In a robot's five-bar arm this link steers the wrist, while the other forearm below it carries the head. From the wrist axis and the lower forearm's top face, one bearing (4 x 9 x 4 mm) sits on the wrist from 1 to 5 mm, under a pin head 5.6 mm across, and two more lie at the elbow, 84 mm away, from 0 to 8 mm, under an upper arm at 10.5 mm, whose spigot, 5.6 mm across, comes down to their inner rings; the lower forearm swings beneath the wrist end, and between 12 and 30 mm from the wrist pipette tips pass on the left, seen from the elbow, so nothing may stand more than 0.5 mm to that side of the centre line. The motor pushes or pulls it with up to 4.5 N, a hand under the head may lift the wrist with 10 N, it is wiped with 70% ethanol, and 300 are needed a year.

Because this link mainly pushes and pulls with a few newtons, it can be plastic. Acetal has about half the density of aluminium, which helps a moving arm, and it needs no coating. Milling suits 300 a year and lets both bearing seats be cut in one set-up, so that the 84 mm holds.

Near the elbow the bar is 11 x 9 mm. The seats are bored to 8.95 mm, 0.05 mm under the bearings, as acetal yields more than metal. The bearings go in from below against a 1 mm lip.

Towards the wrist the full depth would touch the lower forearm, so the bar is cut back to 4 mm thick and clears it by 5 mm. There it is also only 5.5 mm wide, all on the right of the centre line, which leaves the left side to the pipette tips. If this neck took the whole push of a hand, it would see 10 x 36 / (5.5 x 4²/6) = 25 MPa, which acetal bears for a moment. Radii of 6 mm lead into it in plan.

The part in build123d (millimetres):

```python
"""Right forearm. Thin near the wrist, where it passes over the lower forearm and beside pipette tips.

The wrist axis is the origin, and the elbow lies at x = -84. z = 0 is the bar's top, 9 mm above the lower forearm's top face.
"""

from build123d import *

DOWN = (0, 0, -1)
RIGHT = (1, 0, 0)
REAR = (0, 1, 0)
HANGING = (Align.CENTER, Align.CENTER, Align.MAX)
FORE = 84
BLACK_TOP = 183.5
ELBOW_R = 7
ELBOW_H = 9
RACE_W = 4
RACES = {-1: (5, 7.6, 13), 1: (4, 5.6, 9)}  # bore, inner ring, outside: -1 is bearing 695 in the lower forearm, 1 is bearing 684 in this one
RACE_SEAT = {-1: 12.99, 1: 8.95}  # tighter in acetal
EYE_Z, BLACK_W, BLACK_THIN = 175.5, 11, 36


def facing(way, points, level=None):
    """Places on a face that looks that way; the level completes points that are given in the face."""
    axis = [abs(part) for part in way].index(1)
    spots = [point if level is None else (*point[:axis], level, *point[axis:]) for point in points]
    return [Plane(spot, x_dir=REAR if axis == 0 else RIGHT, z_dir=way).location for spot in spots]


def bore(d, depth):
    Cylinder(d / 2, depth, align=HANGING, mode=Mode.SUBTRACT)


def blend(inside, outside=0):
    """Rounds the corners of the sketch in work."""
    offset(amount=inside)
    offset(amount=-inside - outside)
    if outside:
        offset(amount=outside)


def race_seat(side, x, z, count):
    """The bearings go in from below, against a lip."""
    with Locations(facing(DOWN, [(x, 0)], z)):
        bore(RACE_SEAT[side], count * RACE_W)
        bore(RACES[side][2] - 1.5, ELBOW_H)


with BuildPart() as arm:
    with BuildSketch():
        SlotCenterPoint((-FORE / 2, 0), (0, 0), BLACK_W)
        with Locations((-FORE, 0), (0, 0)):
            Circle(ELBOW_R - 0.2)
        with Locations((-BLACK_THIN, 0)):
            Rectangle(BLACK_THIN - ELBOW_R, BLACK_W, align=Align.MIN, mode=Mode.SUBTRACT)
        blend(6, 1)
    extrude(amount=-ELBOW_H)
    eye = EYE_Z - BLACK_TOP
    with BuildSketch(Plane.XZ):
        Polygon((-BLACK_THIN, -ELBOW_H), (10, -ELBOW_H), (10, eye), (-14, eye), (-14, -4), (-BLACK_THIN, -4), align=None)
        with Locations((-9, eye + RACE_W + 1)):
            Rectangle(20, 5, align=Align.MIN)
    extrude(amount=ELBOW_R, both=True, mode=Mode.SUBTRACT)
    race_seat(1, -FORE, -ELBOW_H, 2)
    race_seat(1, 0, eye, 1)

result = arm.part
```
